The upper of a dancing robot's right shoe hides the ankle and closes on a flat sole. The datum is the floor under the ankle, x outward, y forward. The sole meets it at z = 1.6 and sends ST2.2 screws up at (−1.5, −19) and (4, 34), from bosses that end at z = 11. Two Ø2.5 × 16 pins lie along y at (x, z) = (0, 18) and (−9, 6.5), in open-topped cheeks of the sole. On them a leg 7.2 wide and a stay 3.6 wide, both 8 deep, rock ±8.2° and leave upward. From 19.5 mm above its pin the leg's outer edge spreads, by 1.5 mm at 31 mm. The belly's underside lies at about z = 39 at x = −16, 41 at x = 0 and 44 at x = 8; relative to it the shoe moves ±9.5 mm sideways and rises 0.7. A 70 N pull on the foot presses the pins upward. 200,000 a year.

The sole's cheeks are open at the top, so this part has to keep the pins down. Ribs inside it end 0.1 mm above each pin, on both sides of leg and stay, and take the 70 N pull. They hang from the 1.6 mm roof. Reckoned as a flat strip beside the mouth, 40 mm long, 15 wide and clamped at both ends, it bears 35 N a side at 27 MPa, and ABS yields at about 40.

A broad shoe, about 48 × 80 × 26 mm with the toes turned out 8°, gives a stable stance. Leg and stay leave through a mouth in its roof, about 20 mm across and 9 fore and aft, because the links rock only sideways. The mouth's inner end leans as the stay does at the end of its swing. Its outer end also lets the leg's spread in, when the shoe is slid up to press in the pins.

No collar rises round the links. One that reaches up to the belly leaves a gap at its outer end that opens to about 8.5 mm and shuts to 0.6 on every sway, which traps a child's finger: a gap that takes a 5 mm rod must never shut below 12. The shoe's own roof leaves about 13 mm under the belly, and the edge of the mouth stays within 5 mm of leg and stay all through their swing. Its gap opens to 4.9 mm and shuts to 0.3 at the stay, and opens to 3.5 and shuts to 1.5 at the leg.

Without a collar the gap between leg and stay lies bare too, and with a stay 3.6 wide it opens to 5.1 mm and shuts to 1.9 as they rock. So the stay's designer is asked to make it 4.4 wide, which keeps that gap below 4.8, too narrow for the rod. The mouth is drawn for the wider stay. Beside one of 3.6 its inner end opens to 5.3, so until the stay is widened both gaps still take the rod.

The shoe is moulded in ABS and parted at the sole. Skin, ribs and bosses all draw up and down.

The part in FreeCAD (millimetres):

```python
"""Right shoe."""

import math
import FreeCAD as App
import Part
from FreeCAD import Vector

PLATE = 1.6  # floors, inner walls, limbs and shoes
RIB = 1.2
PIN_DRAFT = 0.6  # degrees
FIT = 0.1  # between pieces that lie in each other
GROOVE_W, GROOVE_DEEP = 0.7, 0.25  # styling lines
SCREW_L = 6.5
PILOT_D = 1.75
BOSS_D = 4.4
SHOE_W, SHOE_L, SHOE_H, SHOE_CENTRE, SHOE_TOE_OUT = 47, 80, 26, (0.7, 9.5), 8
SHOE_SQUARE, SHOE_DOME, SHOE_EGG, SHOE_APEX, SHOE_TAPER = 2.55, 2.8, 0.16, 20, 0.025
SHOE_LINES = (-23, 18)  # heel and toe cap, along the shoe from its centre
MOUTH = [(18, -13.2, 5.8, 4.4), (27, -14.5, 6.2, 4.5)]  # z, x of both ends, half depth: the inner end leans with a stay 4.4 wide
SOLE_SCREWS = [(-1.5, -19), (4, 34)]
SOLE_SCREW_Z = 11
ANKLE_Z = 18
LEG_DEEP = 8
STAY_IN = 9
STAY_DOWN = 11.5
ANKLE_PIN_D = 2.5
ANKLE_PIN_L = 16


def sin(degrees):
    return math.sin(math.radians(degrees))


def cos(degrees):
    return math.cos(math.radians(degrees))


def tan(degrees):
    return math.tan(math.radians(degrees))


def polar(r, angle, centre=(0, 0)):
    return centre[0] + r * cos(angle), centre[1] + r * sin(angle)


ANKLE_PINS = [(0, ANKLE_Z), (-STAY_IN, ANKLE_Z - STAY_DOWN)]  # in the right shoe


def rect(x0, x1, y0, y1, z, r=0):
    """A level rectangle, with corners of radius r."""
    if not r:
        return Part.makePolygon([Vector(x0, y0, z), Vector(x1, y0, z), Vector(x1, y1, z), Vector(x0, y1, z), Vector(x0, y0, z)])
    centres = [(x0 + r, y0 + r), (x1 - r, y0 + r), (x1 - r, y1 - r), (x0 + r, y1 - r)]
    turns = []
    for k, centre in enumerate(centres):
        turns.append([Vector(*polar(r, 180 + 90 * k + step, centre), z) for step in (0, 45, 90)])
    edges = []
    for turn, following in zip(turns, turns[1:] + turns[:1]):
        edges.append(Part.Arc(*turn).toShape())
        edges.append(Part.LineSegment(turn[-1], following[0]).toShape())
    return Part.Wire(edges)


def oval(a, b, square, egg=0.0, count=36):
    """Points of a smooth outline between an ellipse (square = 2) and a rectangle; egg widens it toward +v."""
    points = []
    for k in range(count):
        angle = 275 + 360 * k / count
        u, v = polar((abs(cos(angle)) ** square + abs(sin(angle)) ** square) ** (-1 / square), angle)
        points.append(Vector(a * u * (1 + egg * v), b * v, 0))
    return points


def dome(square, taper, count):
    """(size, height) of the sections of a dome, as parts of the whole; the first lies a little past its base."""
    steps = []
    for k in range(-1, count):
        angle = 84 * k / (count - 1)
        size, height = polar((cos(angle) ** square + abs(sin(angle)) ** square) ** (-1 / square), angle)
        steps.append((size * (1 - taper * height), height))
    return steps


def rib(x0, x1, y0, y1, root, tip):
    """A drafted rib that has this outline at its tip."""
    grow = abs(tip - root) * tan(PIN_DRAFT)
    return Part.makeLoft([rect(x0 - grow, x1 + grow, y0 - grow, y1 + grow, root), rect(x0, x1, y0, y1, tip)], True, True)


def boss(x, y, d, root, tip):
    """A drafted boss that hangs from root and is d across at its tip."""
    length = root - tip
    return Part.makeCone(d / 2 + length * tan(PIN_DRAFT), d / 2, length, Vector(x, y, root), Vector(0, 0, -1))


def bore(x, y, d, mouth, floor):
    """A cored hole that is d across at its mouth and narrows by its draft."""
    length = floor - mouth
    return Part.makeCone(d / 2, d / 2 - length * tan(PIN_DRAFT), length, Vector(x, y, mouth))


SHOE_AXES = App.Placement(Vector(*SHOE_CENTRE, 0), App.Rotation(Vector(0, 0, 1), -SHOE_TOE_OUT))  # along and across the right shoe


def shoe_plan(z, inset=0.0, size=1.0):
    offset = Vector(0, SHOE_APEX * (1 - size), z)
    points = oval((SHOE_W / 2 - inset) * size, (SHOE_L / 2 - inset) * size, SHOE_SQUARE, SHOE_EGG, 24)
    curve = Part.BSplineCurve()
    curve.interpolate(
        Points=[SHOE_AXES.multVec(p + offset) for p in points],
        PeriodicFlag=True,
        Parameters=[float(k) for k in range(len(points) + 1)],
    )
    return Part.Wire([curve.toShape()])


def shoe_skin(inset=0.0):
    """The right shoe's upper, reaching a little into the sole."""
    sections = [shoe_plan(PLATE + (SHOE_H - PLATE - inset) * height, inset, size) for size, height in dome(SHOE_DOME, SHOE_TAPER, 12)]
    return Part.makeLoft(sections, True, False, False, 8)


def mouth():
    """Lets leg and stay through the roof, too close round them for a 5 mm finger."""
    return Part.makeLoft([rect(x0, x1, -half_d, half_d, z, 0.5) for z, x0, x1, half_d in MOUTH], True, True)


room = shoe_skin(PLATE)
for x, y in SOLE_SCREWS:
    room = room.cut(boss(x, y, BOSS_D, SHOE_H, SOLE_SCREW_Z))
for x, z in ANKLE_PINS:  # ribs that keep the pins in the sole's cheeks
    for s in (1, -1):
        y0, y1 = sorted((s * (LEG_DEEP / 2 + 0.7), s * (ANKLE_PIN_L / 2 + 1.5)))
        room = room.cut(rib(x - RIB / 2, x + RIB / 2, y0, y1, SHOE_H, z + ANKLE_PIN_D / 2 + FIT))

shoe = shoe_skin()
groove_floor = shoe_skin(GROOVE_DEEP)
for y in SHOE_LINES:
    groove = Part.makeBox(60, GROOVE_W, SHOE_H + 6, Vector(-30, y - GROOVE_W / 2, -5))
    groove = groove.transformed(SHOE_AXES.toMatrix())
    shoe = shoe.cut(groove.cut(groove_floor))
shoe = shoe.cut(Part.makeBox(200, 200, 20, Vector(-100, -100, PLATE - 20)))
shoe = shoe.cut(room)
shoe = shoe.cut(mouth())
for x, y in SOLE_SCREWS:
    shoe = shoe.cut(bore(x, y, PILOT_D, SOLE_SCREW_Z, SOLE_SCREW_Z + SCREW_L))

result = shoe
Part.show(result)
```
